A drone's folding propeller has two blades, each turning on an 8 mm pin. The pins stand 46 mm apart in the hub and end in M4 threads. Your part joins their free ends and keeps both blade stacks together.

On each pin the last item before your part is a wave washer, 14 mm outside and 8.2 mm inside, which pushes with 25 N. Thrust presses the blades the other way, toward the hub. The pins carry the blades' outward pull without your part's help. The motor shaft's M4 stud points at the middle between the pins and ends 0.4 mm short of your part's face. On folding, the blades swing back toward that middle, up to 128°, so width there costs travel.

It spins at up to 4,300 rpm in rain and must be balanced about its centre. A crew removes it to change a blade. 80,000 a year.

Only 25 N a side has to be held, so flat sheet is enough. Aluminium 5052 resists rain and keeps the spinning mass low. At 80,000 a year it is pierced and blanked in one die, with no bends.

- Each end is a disc 14 mm across, which backs the whole wave washer.
- Between them the strap narrows to 10 mm, to leave the blades their swing. Fillets of 3 mm ease the change of width.
- The sheet is 1.5 mm thick.
- The end holes are 4.3 mm, 46 mm apart, and clear M4 screws.
- A third 4.3 mm hole in the middle gives the shaft's stud room if the strap bows toward it.

The outline is the same on both sides of the centre, so the strap balances itself and can't be fitted the wrong way round.

The part in build123d (millimetres):

```python
"""Hub strap."""

import math
from build123d import *

BLADE_SPRING = (14, 8.2, 0.15, 0.6)
PIVOT_X = 23
STRAP_T = 1.5
BEND_K = 0.38
Z = Vector(0, 0, 1)
CUT = Mode.SUBTRACT
sin, cos, tan = (lambda a, f=f: f(math.radians(a)) for f in (math.sin, math.cos, math.tan))


def allowance(angle, t):
    """Flat length of a bend whose inner radius is the sheet's thickness."""
    return math.radians(abs(angle)) * t * (1 + BEND_K)


def hub_strap_flat():
    with BuildSketch() as flat:
        Rectangle(2 * PIVOT_X, 10)
        with GridLocations(2 * PIVOT_X, 0, 2, 1):
            Circle(BLADE_SPRING[0] / 2)
        fillet([v for v in flat.vertices() if abs(v.Y) > 1], 3)
        with GridLocations(PIVOT_X, 0, 3, 1):
            Circle(2.15, mode=CUT)
    return flat.sketch


flat = hub_strap_flat()
t = STRAP_T
bends = []

with BuildPart() as sheet:
    extrude(flat, t)
    for point, heading, angle in bends:
        out, run = Vector(cos(heading), sin(heading)), allowance(angle, t)
        start = Plane(Vector(point) - out * run / 2, z_dir=out)
        flange = split(sheet.part, start.offset(run), mode=Mode.PRIVATE)
        split(bisect_by=start, keep=Keep.BOTTOM)
        line = Axis(start.origin + Z * (2 * t if angle > 0 else -t), out.cross(Z) * angle)
        revolve([f for f in sheet.faces().filter_by(start) if abs(start.to_local_coords(f.center()).Z) < 0.001], line, abs(angle))
        add(flange.moved(Pos(-out * run)).rotate(line, abs(angle)))

result = sheet.part
```
